Inside a glass insulator, a steel pin is vibrated down into wet mortar until it stops just above the flat floor of a 36 mm bore, and something soft has to sit between the two. The pin's end is flat over 25 mm, and it must stand 2 mm off the glass, since that gap sets the length of the whole unit. In service the pull is away from the floor, so this part only has to yield a little as steel and glass expand differently outdoors; it goes in with the pin, and we need 500,000 a year.

Steel must not touch the glass, and the gap must come out at 2 mm without measuring. A disc of 2 mm cork sheet does both: it is the spacer while the mortar is wet, and it gives when the parts expand. Cork also squeezes without bulging much sideways, which suits a place closed in by mortar.

The disc is 22 mm across. That keeps it 1.5 mm inside the edge of the pin's flat end, so a slightly off-centre pad is still fully backed by steel. It carries none of the line's pull, so it needs no strength beyond handling.

A plain round shape is die cut from sheet of stock thickness, with no second operation and no right way up.

CAD program (build123d, mm):

```python
"""Pad."""

from build123d import *

PAD_D, PAD_T = 22, 2  # sets the pin's height over the bore's floor

with BuildPart() as pad:
    with BuildSketch():
        Circle(PAD_D / 2)
    extrude(amount=PAD_T)

result = pad.part
```
